Three neighbouring motor coils each end in an enamelled Ø1.2 copper wire, and this piece joins the three ends into one star point, at up to 10 A a wire and about 110 °C. It lies on a plastic tray, the datum, from which the wires stand up 6.5 mm at a radius of 41 mm from the motor's axis, at −18.6°, 11.4° and 41.4°; the tray's inner rim ends at 25.7 mm, a Ø3.8 post stands at 29.5 mm and 53°, its posts between the wires begin at 37.6 mm, three more of these links lie on the tray, a quarter turn apart, all other conductors at this height begin at 45.5 mm, and the joint must be made from above without stripping the wires or heating the tray. The yearly need is 20,000.

I blank the link from 0.8 mm copper and tin it: copper carries the current with little heating and can be fused to the wires. The body is an arc between radii of 32.5 and 37.5 mm, inside the ring of wires, so it keeps away from the posts and the conductors further out; it passes the inner post at 1.1 mm. Its section is 4 mm², or 2.5 A/mm² at 10 A.

Three tangs, 3 mm wide, reach out to the wires and turn upwards. Each ends in a wing folded round its wire over 3.5 mm of length. The wing starts as an open V, so the link can be lowered beside the wires and turned onto them. Electrodes then press it shut and burn off the enamel. The grip begins 3 mm above the tray, which gives the electrodes room on both sides and keeps their heat off the plastic. At the tangs, the narrowest section, the current density is 4.2 A/mm².

The part in build123d (millimetres):

```python
"""Star link. The star point of three coils that lie side by side, one of each phase.

The motor's axis is z. The link lies on the tray at z = 0 and stands up toward -z, so seen from above its angles run clockwise.
Its hooks are drawn pressed shut.
"""

import math
from build123d import *

FLANGE_D = 200
SLOTS = 12
SLOT_ANGLE = 360 / SLOTS
WIRE_PITCH = 1.3
FIRST_ROW = 46.7
FIRST_LAYER = 5.5
INNERMOST_ROW, LAST_ROW = 10, 5  # rows of the coil, counted inward: the innermost, and the one where its wire ends
RING_T = 0.8
STAR_IN = 65
STAR_OUT = 75
STAR_ANGLES = (-22, 52)
HOOK_R, HOOK_H, HOOK_L, HOOK_LEG, TANG_W, TANG_OFFSET = 0.65, 6.5, 3.5, 2.5, 3, 0.8  # the wire stays round in its hook
HOOK_SHUT = 38


def polar(radius, degrees):
    return radius * math.cos(math.radians(degrees)), radius * math.sin(math.radians(degrees))


def half_section(points):
    """A face in the XZ plane through (r, z) corners; a third number rounds that corner."""
    with BuildSketch(Plane.XZ) as section:
        Polygon(*[p[:2] for p in points], align=None)
        for r, z, radius in (p for p in points if len(p) == 3):
            fillet(section.vertices().sort_by_distance((r, z, 0))[0], radius)
    return section.sketch.faces()[0]


def rounded_outline(corners):
    """A face in the XY plane through (x, y, corner radius)."""
    with BuildSketch() as outline:
        Polygon(*[c[:2] for c in corners], align=None)
        for x, y, radius in corners:
            if radius:
                fillet(outline.vertices().sort_by_distance((x, y, 0))[0], radius)
    return outline.sketch.faces()[0]


def coil_runs():
    """Where the wire lies in the two slots beside a tooth, as (x, y), run by run: 24 turns in three layers."""
    turns = [*[(row, 0, 0) for row in range(INNERMOST_ROW)], (INNERMOST_ROW, 0, 1), *[(row, 1, 1) for row in range(INNERMOST_ROW - 1, 1, -1)],
             (1, 1, 2), *[(row, 2, 2) for row in range(2, LAST_ROW + 1)]]
    return [(FIRST_ROW - row * WIRE_PITCH, side * (FIRST_LAYER + layer * WIRE_PITCH))
            for row, out, back in turns for side, layer in ((-1, out), (1, back))]


COIL_FINISH = coil_runs()[-1]


def lead_place(lead, tooth):
    """At a lead of the coil on that tooth, with +x pointing away from the shaft."""
    return Rot(0, 0, math.degrees(math.atan2(lead[1], lead[0])) + SLOT_ANGLE * tooth) * Pos(math.hypot(*lead), 0)


STAR_HOOKS = [lead_place(COIL_FINISH, tooth) * Rot(0, 0, 180) for tooth in (-1, 0, 1)]
TANG_ROOT = 4  # from a lead to where its tang has joined the ring


def hook_leg(shut):
    """What stays straight of a hook's wing."""
    return HOOK_LEG - math.radians(shut) * (HOOK_R + RING_T / 2)


def fusing_hook(shut):
    """A tang from a ring on +x is bent back beside the lead on the z axis; its wing is folded round the wire, and pressed shut by so many degrees.

    The hook stands clear of the plastics, so that electrodes can press it from both sides and burn off the enamel.
    """
    outer = HOOK_R + RING_T
    tang = half_section([(TANG_ROOT, 0), (HOOK_R, 0, 2 * RING_T), (HOOK_R, -HOOK_H), (outer, -HOOK_H), (outer, -RING_T, RING_T), (TANG_ROOT, -RING_T)])
    with BuildPart() as hook:
        extrude(Pos(0, -TANG_OFFSET, 0) * tang, TANG_W, dir=(0, -1, 0))
        with BuildSketch(Plane.XY.offset(-HOOK_H)):
            Circle(outer)
            Circle(HOOK_R, mode=Mode.SUBTRACT)
            add(wedge(0, 180 + shut), mode=Mode.INTERSECT)
            with Locations((HOOK_R, 0)):
                Rectangle(RING_T, TANG_OFFSET, align=(Align.MIN, Align.MAX))
            with Locations(Rot(0, 0, 180 + shut) * Pos(HOOK_R, 0)):
                Rectangle(RING_T, hook_leg(shut), align=Align.MIN)
        extrude(amount=HOOK_L, dir=(0, 0, 1))
    return hook.part


def star_arc():
    with BuildSketch() as arc:
        Circle(STAR_OUT / 2)
        Circle(STAR_IN / 2, mode=Mode.SUBTRACT)
        add(wedge(*STAR_ANGLES), mode=Mode.INTERSECT)
        fillet(arc.vertices(), 1)
    return arc.sketch


def wedge(start, end):
    """A face that takes in all from one angle counter-clockwise to another."""
    arc = (end - start) % 360
    return rounded_outline([(0, 0, 0), *[(*polar(FLANGE_D, start + arc * k / 3), 0) for k in range(4)]])


shut = HOOK_SHUT

with BuildPart() as link:
    extrude(star_arc(), RING_T, dir=(0, 0, -1))
    with Locations(*STAR_HOOKS):
        add(fusing_hook(shut))

result = link.part
```
